- Job: a runner under the frame of an underwater vehicle. The frame rests on it in the workshop, with the legs drawn in and the bow sonar off, and it carries ballast.
- Datum: centre of a horizontal aluminium frame tube, 33.7 mm across, which the part is welded to from below. "Inboard" is toward the vehicle's middle, square to the tube.
- Ground: a leg's drawn-in foot reaches 80 mm below the datum. The runner must touch first.
- Ballast: on the bow pair, a 4.4 kg block hangs on one side face by two M8 screws, 46 and 90 mm inboard, both 8 mm below the datum.
- Upright: on one of the four, a 30 mm square tube is welded to the side face, 118 to 148 mm inboard, starting 10 mm below the datum.
- Load: 1000 N upward, with some sliding.
- Sea water; welded aluminium frame.
- Eight a year, all alike.

The runner has to hold a tube, a block and an upright in one plane, so a single flat plate does it: 9.53 mm 6061-T6, laser-cut and welded, with no tooling for eight a year.

A notch 34 mm wide, open at the top, cradles the lower half of the tube and sets the plate's place for welding. With both faces welded there is about 107 mm of seam, so 1000 N straight up through the tube would be under 10 N per millimetre. But the floor may push as far as 90 mm inboard, which twists the seam with 90 N m, and sliding that drags with half the load adds 37 N m. The seam's inboard end then carries about 145 N per millimetre. The fillets need a throat of 3 mm: that makes 48 MPa, and welded 6061 yields in shear at about 60.

The underside lies 84 mm below the tube's centre, 4 mm lower than the foot. It is flat for 55 mm and runs up at both ends on radii of 59 and 40 mm, so it slides over a rough floor instead of catching. The inboard end rises to 32 mm above the tube's centre, which gives the upright a weld about 40 mm high. Two 9 mm holes take the ballast screws. Every plate has them, so there is only one drawing.

The model, in FreeCAD:

```python
"""Skid. The origin is the tube's centre; x runs inboard, y up and z through the plate."""

import math
import FreeCAD as App
import Part
from FreeCAD import Vector

SIDES = (1, -1)


def sin(a):
    return math.sin(math.radians(a))


def cos(a):
    return math.cos(math.radians(a))


def radial(a):
    return Vector(cos(a), sin(a), 0)


CLEAR = {3: 3.4, 4: 4.5, 5: 5.5, 6: 6.6, 8: 9, 10: 11}
PLATE = 9.53
TUBE = 33.7
POST_BORE = TUBE + 0.3
LUG_AFT = 148
SKID_OUTLINE = [(-30, -10, 10), (35, -25, 59), (90, -44, 40), (LUG_AFT - 6, 26, 6)]
BOW_TRIM_AT = (68, -8)
BOW_TRIM_PITCH = 44


def belt(circles):
    """The taut outline round circles (x, y, r) that are listed anticlockwise."""
    rounds = [(Vector(x, y, 0), r) for x, y, r in circles]
    pairs = list(zip(rounds, rounds[1:] + rounds[:1]))
    ways = [math.degrees(math.atan2((b - a).y, (b - a).x) - math.acos((r - q) / (b - a).Length)) for (a, r), (b, q) in pairs]
    edges = []
    for ((a, r), (b, q)), before, way in zip(pairs, ways[-1:] + ways, ways):
        middle = before + (way - before) % 360 / 2
        start, end = a + radial(before) * r, a + radial(way) * r
        edges.append(Part.Arc(start, a + radial(middle) * r, end).toShape())
        edges.append(Part.LineSegment(end, b + radial(way) * q).toShape())
    return Part.Face(Part.Wire(edges))


def slot(length, width):
    """A slot with a round bottom about the origin, open towards +y."""
    r = width / 2
    left, right = Vector(-r, 0, 0), Vector(r, 0, 0)
    top_left, top_right = Vector(-r, length, 0), Vector(r, length, 0)
    return Part.Face(Part.Wire([
        Part.LineSegment(top_left, left).toShape(),
        Part.Arc(left, Vector(0, -r, 0), right).toShape(),
        Part.LineSegment(right, top_right).toShape(),
        Part.LineSegment(top_right, top_left).toShape(),
    ]))


def pierce(shape, d, places):
    """Round holes through the plate."""
    for x, y in places:
        shape = shape.cut(Part.makeCylinder(d / 2, PLATE + 2, Vector(x, y, -1)))
    return shape


circles = SKID_OUTLINE
mouth = 40
holes = [(CLEAR[8], [(BOW_TRIM_AT[0] + s * BOW_TRIM_PITCH / 2, BOW_TRIM_AT[1]) for s in SIDES])]

plate = belt(circles).extrude(Vector(0, 0, PLATE))
post = slot(mouth, POST_BORE).translated(Vector(0, 0, -1))
plate = plate.cut(post.extrude(Vector(0, 0, PLATE + 2)))
for d, places in holes:
    plate = pierce(plate, d, places)

result = plate
Part.show(result)
```
